An air cylinder stands upright beside a machine's ram and is boxed in by a folded sheet cover. The box is open at the top, and chips fall in. Close it.

Measured from the cylinder's axis: the saddle's steel face is 218 mm behind and can carry load. The cover's inner faces are 53 mm in front and 88 mm outboard, meeting in a 2 mm inside radius. Inboard, the ram slides past at 77 mm and must not be touched.

The cylinder's barrel is 70 mm round, with four 8 mm tie rods outside it at 28.25 mm each way from the axis, but its end block is 75 mm square, and the whole cylinder is lowered in from above after the saddle is welded. Fitters will lean on this part: allow 500 N at the front edge. There is one box on each side of the ram, mirrored, so 80 lids a year.

The only firm support is the saddle's face at the back, so the lid is a shelf welded along that edge and reaching 270 mm forward. With 500 N at the front, the root of a 154 mm wide plate sees 500 x 270/(154 x 10²/6), or 53 MPa, at 10 mm thickness. In 2 mm sheet it would fold. I laser cut it from 10 mm S235 and paint it with the saddle.

In front and outboard it stops 1 mm short of the cover's inner faces, so it also backs the thin sheet once that gives by 1 mm. Cut right to those faces, it would have no play for paint, weld and bend, and could hold the cover off its seat. Fine chips can still pass the 1 mm slit. The front corners have a 4 mm radius to clear the cover's bend. Inboard it stops at 67 mm, which leaves the ram 10 mm.

The opening is 77 mm square, not round: the 75 mm end block has to pass with 1 mm each side. By itself that leaves a gap round the barrel, 3.5 mm at the sides and 17 mm in the corners, where only a tie rod stands, and chips would fall in. So a 100 mm square of 3 mm rubber lies on the lid, cut to the barrel and tie rods and split in two so that it goes on once the cylinder is in. Four flanged M4 screws hold it, two to each half, in threads 44 mm each way from the axis. The rubber is a piece of its own, cut from sheet. The 10 mm beside the ram stays open as running room, and some chips will still get in there. The plate is flat and its threads run right through, so turning it over makes the lid for the other side.

The part in FreeCAD (millimetres):

```python
"""Wing lid."""

import FreeCAD as App
import Part
from FreeCAD import Vector

SHEET = 2
LIGHT = 10
MILLED = 3
PAD = 20
RAIL_35 = dict(wide=34, high=29, waist=25, top=55, gap=7.5, block=70, steel=80, long=112, holes=25, deep=12)
BEAM_FRONT = -60
SADDLE_T = 30
X_SEAT = BEAM_FRONT - PAD - RAIL_35["top"]
SADDLE_BACK = X_SEAT + MILLED
SADDLE_FRONT = SADDLE_BACK - SADDLE_T
WING_IN = 160
WING_OUT = 317
WING_FRONT = -435
CYLINDER_X = 227
CYLINDER_Y = -380
CYLINDER_CAP = 75
COVER_PLAY = 1  # for paint, weld and bend
RUBBER_SCREWS = [(-44, -44), (-44, 44), (44, -44), (44, 44)]  # they hold the split rubber round the barrel


def upright(shape):
    return [e for e in shape.Edges if e.BoundBox.ZLength > LIGHT / 2]


x0 = WING_IN - CYLINDER_X
x1 = WING_OUT - SHEET - COVER_PLAY - CYLINDER_X
y0 = WING_FRONT + SHEET + COVER_PLAY - CYLINDER_Y
y1 = SADDLE_FRONT - CYLINDER_Y

blank = Part.makeBox(x1 - x0, y1 - y0, LIGHT, Vector(x0, y0, 0))
blank = blank.makeFillet(4, [e for e in upright(blank) if e.CenterOfMass.y < (y0 + y1) / 2])

wide = CYLINDER_CAP + 2
window = Part.makeBox(wide, wide, LIGHT, Vector(-wide / 2, -wide / 2, 0))
window = window.makeFillet(5, upright(window))

lid = blank.cut(window)
for x, y in RUBBER_SCREWS:
    lid = lid.cut(Part.makeCylinder(4 / 2, LIGHT, Vector(x, y, 0)))  # M4, right through

result = lid
Part.show(result)
```
